We need the driven half of a two-finger gripper for a desktop robot arm, 50 a year. It turns on a fixed stub 6 mm across, between a collar and a cap that stand 4.4 mm apart. The other finger turns on a parallel axis 15.21 mm away and drives this one through gear teeth round its own pivot: 13 to the full circle, module 1.17, pressure angle 20 degrees. With the fingers shut, a gap between its teeth faces this finger's pivot.

Both fingers reach 58 mm from their pivots and meet on the line midway between them. Each swings from 3 degrees past shut to 41 degrees open. They must hold round and square parts from a card's thickness to 20 mm. The drive can stall at 0.18 N m, shared equally by the two fingers.

Equal motion needs the same gear: 13 teeth pitch, pitch radius 7.6 mm. Nine teeth are formed, and the rest of the circle runs into the finger. At stall the tooth force is 90 N mm / 7.6 mm = 12 N, about 10 MPa at the root with a form factor of 0.26.

The finger is a flat PLA plate 4 mm thick, which leaves 0.4 mm of end play, with a 6.3 mm bore for the stub. Three notches that grow toward the root give round parts a seat, and the flat land at the tip pinches thin ones. Beyond the teeth, the most stressed place is the notch next to the root, where the finger is 4.4 mm deep. A tip force of 90 / 58 = 1.55 N, 30 mm away, bends it with 47 N mm, or 3.6 MPa.

Printed flat, the layers lie in the plane of bending for both teeth and finger, and no support is needed.

The part in build123d (millimetres):

```python
"""Idle finger. It turns about the z axis, and z = 0 faces the cap on the stub."""

import math
from build123d import *

RUN = 0.3  # running clearance of a journal, on its diameter
EDGE_BREAK = 0.3
FINGER_T = 4
GEAR_MODULE, GEAR_TEETH, GEAR_PRESSURE, GEAR_BACKLASH = 1.17, 13, 20, 0.2
GEAR_R = GEAR_MODULE * GEAR_TEETH / 2
FINGER_L, FINGER_ROOT_OUT, FINGER_TIP_OUT = 58, 8.6, (55.5, -2.7)
FINGER_HEEL, FINGER_NOSE_Y = (20.6, -5.9), -5.5
FINGER_NOTCHES = [((23, -2.5), (28.6, -1.7), (37, -6.9)), ((42, -3.3), (46.5, -7.1), (49.2, -7.5)), ((52, -5.3), (54.7, -GEAR_R), (FINGER_L - 0.4, -GEAR_R))]  # crown, end, land's end
STUB_D = 6


def gear_tooth(module, teeth, root, tip, backlash, shift=0.0):
    """One involute tooth along +x, between the radii root and tip."""
    alpha, pitch_d = math.radians(GEAR_PRESSURE), module * teeth
    base = pitch_d / 2 * math.cos(alpha)
    half = (module * (math.pi / 2 + 2 * shift * math.tan(alpha)) - backlash / 2) / pitch_d + math.tan(alpha) - alpha
    flank = []
    for k in range(6):
        r = base + (tip - base) * k / 5
        roll = math.acos(base / r)
        angle = half - math.tan(roll) + roll
        flank.append((r * math.cos(angle), r * math.sin(angle)))
    foot = ((root - 0.5) * math.cos(half), (root - 0.5) * math.sin(half))
    with BuildSketch() as tooth:
        with BuildLine():
            Line(foot, flank[0])
            Spline(*flank)
            Line(flank[-1], (flank[-1][0], -flank[-1][1]))
            Spline(*[(x, -y) for x, y in flank])
            Polyline((flank[0][0], -flank[0][1]), (foot[0], -foot[1]), foot)
        make_face()
    return tooth.sketch


def finger_outline(teeth):
    """A finger that lies shut along +x and grips toward -y, with teeth at these pitches from -y."""
    tooth = gear_tooth(GEAR_MODULE, GEAR_TEETH, GEAR_R - 1.25 * GEAR_MODULE, GEAR_R + GEAR_MODULE, GEAR_BACKLASH)
    with BuildSketch() as outline:
        with BuildLine():
            Polyline(FINGER_TIP_OUT, (0, FINGER_ROOT_OUT), (0, FINGER_HEEL[1]), FINGER_HEEL)
            start = FINGER_HEEL
            for crown, end, land in FINGER_NOTCHES:
                ThreePointArc(start, crown, end)
                Line(end, land)
                start = land
            ThreePointArc(start, (FINGER_L, FINGER_NOSE_Y), FINGER_TIP_OUT)
        make_face()
        Circle(GEAR_R - 1.25 * GEAR_MODULE)
        for pitches in teeth:
            add(tooth, rotation=-90 - pitches * 360 / GEAR_TEETH)
    return outline.sketch


outline = finger_outline(range(-1, 8))
with BuildPart() as finger:
    extrude(outline, amount=FINGER_T)
    Hole((STUB_D + RUN) / 2)
    chamfer([e for e in finger.edges().filter_by(GeomType.CIRCLE) if abs(e.radius - (STUB_D + RUN) / 2) < 0.01], EDGE_BREAK)

result = finger.part
```
